This is a white trim panel for the flared grey forearm of a toy robot, which is 37.6 mm across at the hand and narrows to 32 at 13 mm above it. From the hand's centre (outward, up, in mm), the forearm has holes of 1.9 mm, fore and aft through its 1.4 mm wall, at (10.8, 9.5) and (-1, 14.5), a round stud of 12.6 mm at (15.1, 14.8), whose axis lies in the arm's middle plane and points outward and 25° up, and two upright curved ribs, 1.9 wide and 1 high, whose middle lines pass (6.3, 10.3), (6.7, 15.5), (6.1, 20.5) and (2.5, 11.6), (2.7, 15.5), (2.3, 19.1). A mirrored panel on the back of the forearm comes up to the same middle plane. The panel must lie close to the surface, let ribs and stud show, and not be picked off by a child; each toy has two of this hand, so 200,000 are needed a year.

White on grey could be painted, but paint wears where a child holds the arm. A separate white ABS moulding keeps its colour.

The panel is a skin 1 mm thick that follows the forearm with 0.08 mm between them, room for a film of cement. The grey ribs come up through two slots of 2.1 mm, which leaves 0.1 a side, and end almost level with the panel's face. A round notch clears the stud by 0.15 mm.

Two pegs of 1.8 mm enter the forearm's holes. They place the panel while the cement sets and give a fingernail's pull something to work against. They run straight fore and aft, like the slots, so the mould opens in one direction without slides. The edge on the arm's middle plane stops 0.08 mm short of it, clear of the panel on the other side.

The part in CadQuery (millimetres):

```python
"""Arm panel, from the shoulder's axis: x outward, -y to the front, z up, y = 0 the arm's middle plane.

The hand's centre lies at (27.3, 0, -28); from there the forearm's own "up" leans 21.5 degrees toward the body.
"""

import math
import cadquery as cq

WALL = 1.4
SKIN_GAP = 0.08
CUFF, ARM_TILT = (27.3, -28), 21.5
BELL = [(18.8, 0), (16, 13.2), (8.4, 26), (0, 30)]
PANEL_OUTLINE = [(22, 2.5), (12, 6), (4.5, 8.2), (-3, 10.7), (-3.9, 20), (2.8, 22.4), (9, 25.7), (22, 25.7)]
PANEL_SLOTS, PANEL_SLOT_WIDTH, PANEL_T = [((6.3, 10.3), (6.7, 15.5), (6.1, 20.5)), ((2.5, 11.6), (2.7, 15.5), (2.3, 19.1))], 2.1, 1.0
PANEL_PEGS = [(10.8, 9.5), (-1, 14.5)]
STUD_AT, STUD_D, STUD_LEAN = (15.1, 14.8), 12.6, 25


def leaning(angle):
    """The outward direction, raised by an angle."""
    return cq.Vector(math.cos(math.radians(angle)), 0, math.sin(math.radians(angle)))


CUFF_PLANE = cq.Plane(origin=(CUFF[0], 0, CUFF[1]), xDir=leaning(ARM_TILT), normal=(0, -1, 0))


def bell(inset=0.0):
    """Front half of the flared forearm."""
    (base, _), waist, bend, (_, top) = BELL
    return (
        cq.Workplane(CUFF_PLANE)
        .moveTo(base - inset, 0)
        .threePointArc(
            (waist[0] - inset * 0.94, waist[1] - inset * 0.34),
            (bend[0] - inset * 0.78, bend[1] - inset * 0.63),
        )
        .tangentArcPoint((0, top - inset), relative=False)
        .lineTo(0, 0)
        .close()
        .revolve(180, (0, 0, 0), (0, -1, 0))
    )


def stud_notch():
    plane = cq.Plane(
        origin=CUFF_PLANE.toWorldCoords(STUD_AT),
        xDir=(0, 1, 0),
        normal=leaning(ARM_TILT + STUD_LEAN),
    )
    return cq.Workplane(plane).circle(STUD_D / 2 + 0.15).extrude(3, both=True)


def make_arm_panel():
    """On the front of the left arm and, turned round, on the back of the right."""
    panel = (
        cq.Workplane(CUFF_PLANE)
        .workplane(offset=SKIN_GAP)
        .polyline(PANEL_OUTLINE)
        .close()
        .extrude(25 - SKIN_GAP)
        .edges("|Y")
        .sort(lambda edge: edge.Center().x)[:2]
        .fillet(0.8)
    )
    for start, middle, end in PANEL_SLOTS:
        slot = (
            cq.Workplane(CUFF_PLANE)
            .moveTo(*start)
            .threePointArc(middle, end)
            .offset2D(PANEL_SLOT_WIDTH / 2)
            .extrude(25)
        )
        panel = panel.cut(slot)

    # pegs
    pegs = (
        cq.Workplane(CUFF_PLANE)
        .pushPoints(PANEL_PEGS)
        .circle(1.8 / 2)
        .extrude(25)
        .cut(bell(WALL + 0.3))
    )
    return (
        panel.intersect(bell(-SKIN_GAP - PANEL_T))
        .cut(bell(-SKIN_GAP).cut(pegs))
        .cut(stud_notch())
    )


result = make_arm_panel()
```
